A robot's 1 kg head stands on a plastic frame, which has to be fixed on the small servo that turns it, and this part joins the two. The servo's output faces up: a 22 mm flange that enters the part by 1 mm, with three M3 threads and, between them, three 2.5 mm dowels standing 3 mm proud, all on a 13 mm circle; when the head looks straight ahead, one dowel lies straight behind the axis. The head frame has a flat foot with four countersunk M3 holes on a 40 mm circle, at 45° to straight ahead, and the neck column round the servo is 50 mm across and ends 2 mm below the output face. The servo peaks at 14 N m; we build 2,000 a year for indoor use.

The dowels settle the material. At 14 N m each of the three carries 14,000/(3 × 6.5) = 720 N, and over 2.5 by 3 mm that is 96 MPa of pressure. The plastic foot would creep under that, while 7075-T6 has several times the strength.

A flat disc is enough, laser-cut and then recessed, reamed and tapped on the mill. It is 50 mm across, flush with the column, and its rim hangs 1 mm below the output face, which leaves 1 mm to the column's top. The 22 mm recess centres it on the servo.

Above the output face it is 5 mm thick. The servo's screws are countersunk 0.1 mm below the top, so the foot lies flat over them. The foot's own four screws go into M3 threads in the full 6 mm rim, with 3.5 mm of metal left to the edge. Anodising finishes it.

The model, in CadQuery:

```python
"""Head plate. The servo's output face is at z = 0, and straight ahead is -y."""

import math
import cadquery as cq

# The servo, bought whole, 120:1
BORE = 16
BOLTS = 3
BOLT = 3
CIRCLE = 13
PIN = 2.5
PIN_CIRCLE = 13

PILOT = 1
CRANK_T = 5
CLEARANCE = {3: 3.4, 4: 4.5, 5: 5.5, 6: 6.6}
SUNK = 0.1  # countersunk heads lie this far under the surface


def polar(radius, angle):
    return radius * math.cos(math.radians(angle)), radius * math.sin(math.radians(angle))


CORNERS = (45, 135, 225, 315)
OUTER = 50
NECK_BOLTS = [polar(20, a) for a in CORNERS]
HEAD_D = BORE + 6


def bolt_spots():
    return [polar(CIRCLE / 2, 360 * k / BOLTS + 30) for k in range(BOLTS)]


def dowel_spots():
    """The servo's dowels, which stand out of its output flange into this plate."""
    return [polar(PIN_CIRCLE / 2, angle) for angle in (90, 210, 330)]


def cut_output_face(plate):
    """A pilot recess for the output flange, three reamed dowel holes and the screw holes."""
    head = 2.24 * BOLT  # ISO 10642
    return (
        plate.faces("<Z")
        .workplane()
        .circle(HEAD_D / 2)
        .cutBlind(-PILOT)
        .faces(">Z")
        .workplane(origin=(0, 0, 0))
        .pushPoints(dowel_spots())
        .hole(PIN)
        .pushPoints(bolt_spots())
        .cskHole(CLEARANCE[BOLT], head + 2 * SUNK, 90)
    )


plate = cq.Workplane("XY", origin=(0, 0, -PILOT)).circle(OUTER / 2).extrude(PILOT + CRANK_T)

result = cut_output_face(plate).pushPoints(NECK_BOLTS).hole(3)
```
